The rotor of a two-pole 24 V motor needs a core to carry its coils and the magnets' flux at 4,200 rpm. It is pressed on a steel shaft of 5.02 mm and turns between two magnets, each 130 degrees round, 28 mm long and 12.9 mm from the axis at their inner faces. Flux is 0.24 mWb a pole. There are nine coils, one for each commutator bar, of 66 turns of 0.3 mm wire; two coil sides share a slot. A machine lays the wire in from outside, and the yearly number is 1,000.

The flux reverses as the core turns, so it is a stack of thin sheets: 44 stampings of 0.5 mm electrical steel make 22 mm. At 44,000 sheets a year a stamping tool is worth having.

A 25 mm diameter leaves a 0.4 mm air gap. Nine slots match the nine coils. About 3.25 teeth lie under a magnet, so 2 mm teeth carry 0.24 mWb / (3.25 x 2 x 22 mm²) = 1.7 T. Behind the slots only 2.3 mm of sheet remains, and the steel shaft carries part of the flux.

Each slot has about 24 mm² for 132 wires, which fill 9.3 mm² of it, or 0.39. That leaves room for insulation, machine winding and varnish. The 1.5 mm slot mouths let the wire in. The 0.5 mm radii lie in the hollow corners of the slots and do not spare its enamel: the edges that the wire crosses, at the mouths and the end faces, are sharp, and bare steel would cut it. So before the core goes on the shaft, its slots and end faces get 0.2 mm of epoxy powder coating, kept off the outside, the bore and a 7.4 mm circle round the bore at each end, where the shaft's 7 mm insulating sleeves bear. The 0.2 mm gap round a sleeve is too narrow for the wire to reach the steel. The mouths' outer edges stay bare, and the winding machine's guides cover them while the wire goes in. The coating leaves mouths of 1.1 mm and about 20 mm² a slot, filled to 0.47, which a machine can still wind.

The part in CadQuery (millimetres):

```python
"""Core."""

import cadquery as cq

CORE_D, CORE_L, CORE_BORE = 25, 22, 5
SLOTS, TOOTH_W, SLOT_MOUTH = 9, 2, 1.5  # bare steel; 0.2 mm of epoxy powder goes on before winding
SLOT_IN, SLOT_OUT = 4.8, 11.4

hole = CORE_BORE

teeth = (
    cq.Workplane("XY")
    .polarArray((SLOT_IN + SLOT_OUT) / 2, 0, 360, SLOTS)
    .rect(SLOT_OUT - SLOT_IN + 2, TOOTH_W)
    .extrude(CORE_L)
)

slots = (
    cq.Workplane("XY")
    .circle(SLOT_OUT)
    .circle(SLOT_IN)
    .extrude(CORE_L)
    .cut(teeth)
    .edges("|Z")
    .fillet(0.5)
)

mouths = (
    cq.Workplane("XY")
    .polarArray(CORE_D / 2, 180 / SLOTS, 360, SLOTS)
    .rect(2 * (CORE_D / 2 - (SLOT_OUT - 1)), SLOT_MOUTH)
    .extrude(CORE_L)
)

result = (
    cq.Workplane("XY")
    .circle(CORE_D / 2)
    .circle(hole / 2)
    .extrude(CORE_L)
    .cut(slots)
    .cut(mouths)
)
```
